A small DC motor drives the propeller of a wooden model plane. Two of these pieces, one behind the other, hold it above the nose. All heights are from the motor's axis, in mm.

- Motor section: round, 20.3 across, with flats 15.3 apart at top and bottom; at most 20.4 and 15.4. It slides in from behind.
- A terminal block under the motor, 8 wide, spans 7.65 to 9.65 below the axis. It must stop against the rear rib.
- The nose plate's top face is 12 below the axis. It has a slot across it for each rib, 12.2 wide, 2.7 fore and aft, 2.5 deep.
- Stall torque 3.5 N mm; motor mass 18 g.
- The motor must neither turn nor creep forward.
- Both ribs should be the same piece. 2,000 a year.
- Each rib stays in the kit's sheet on two bridges, 0.6 wide, one at each side. Broken out, each leaves a stub of 0.2.

Torque and position both come from the motor's own section, so the rib is a plate with a window of that shape. The window is 20.6 mm across the round and 15.6 mm across the flats. The largest motor still slides in, and the flats stop it from turning even before the epoxy sets.

Below the window 4.2 mm of plate remains, down to the nose plate. The terminal block meets this band and fixes how far forward the motor sits. The sides are 4 mm wide at the narrowest, ample for 3.5 N mm and 18 g.

A laser cuts the window as easily as a round hole, in 2.5 mm MDF that fits the 2.7 mm slot. The tab is 12.0 mm wide, glued, and split by a 4 mm notch. The rib is symmetrical from left to right and serves at either station. Its outline is 24 mm high, with bulging sides 28.6 mm apart.

The part in build123d (millimetres):

```python
"""Motor rib."""

import math
from build123d import *

T = 2.5                      # every plate; the slots follow it when a batch measures otherwise
PLAY = 0.2                   # glue gap of the tab in its slot: twice the laser's scatter
LEAD_IN = 0.4                # chamfer on tabs
SLOT_L = 12.2                # the rib's slot in the nose plate
BRIDGE_W = 0.6
STUB = 0.2
RIB_BRIDGE_DROP = 1.3
RIB_H, RIB_FLAT, RIB_W = 24, 21, 28.6
WINDOW_PLAY = 0.3
MOTOR_D = 20.3
MOTOR_FLATS = 15.3
SIDES = (-1, 1)


def tab(slot, length, root, way, split=False):
    """The tab for a slot of that length, with lead-ins, standing up (way 1) or down (-1) from the edge at height root."""
    half = (slot - PLAY) / 2
    side = [(half, -1), (half, length - LEAD_IN), (half - LEAD_IN, length)]
    if split:  # the middle third is notched out
        side += [(half / 3, length), (half / 3, 0)]
    return [(way * x, root + way * y) for x, y in side + [(-x, y) for x, y in reversed(side)]]


def on_rim(sketch, *points):
    """The places on a plate's outline that lie nearest to the points, each with its x along the edge."""
    places = []
    for point in map(Vector, points):
        edge = min(sketch.face().outer_wire().edges(), key=lambda e: e.distance_to(point))
        spot = edge.closest_points(point)[0]
        way = edge.tangent_at(spot)
        places.append(Location(spot, (0, 0, math.degrees(math.atan2(way.Y, way.X)))))
    return places


def motor_section(d, flats):
    """The round section with two flats of a size-130 motor."""
    with BuildSketch() as section:
        Circle(d / 2)
        Rectangle(d, flats, mode=Mode.INTERSECT)
    return section.sketch


window = motor_section(MOTOR_D + WINDOW_PLAY, MOTOR_FLATS + WINDOW_PLAY)  # size-130 can, 20.4 x 15.4 at most
top, foot = (RIB_FLAT / 2, RIB_H / 2), (RIB_FLAT / 2, -RIB_H / 2)
with BuildPart() as rib:
    with BuildSketch() as front:
        with BuildLine():
            Line((0, foot[1]), foot)
            ThreePointArc(foot, (RIB_W / 2, 0), top)
            Line(top, (0, top[1]))
            mirror(about=Plane.YZ)
        make_face()
        with Locations(*on_rim(front, *[(side * RIB_W / 2, -RIB_BRIDGE_DROP) for side in SIDES])):
            Rectangle(BRIDGE_W, 2 * STUB)
        Polygon(*tab(SLOT_L, T, foot[1], -1, split=True), align=None)
        add(window, mode=Mode.SUBTRACT)
    extrude(amount=T)

result = rib.part
```
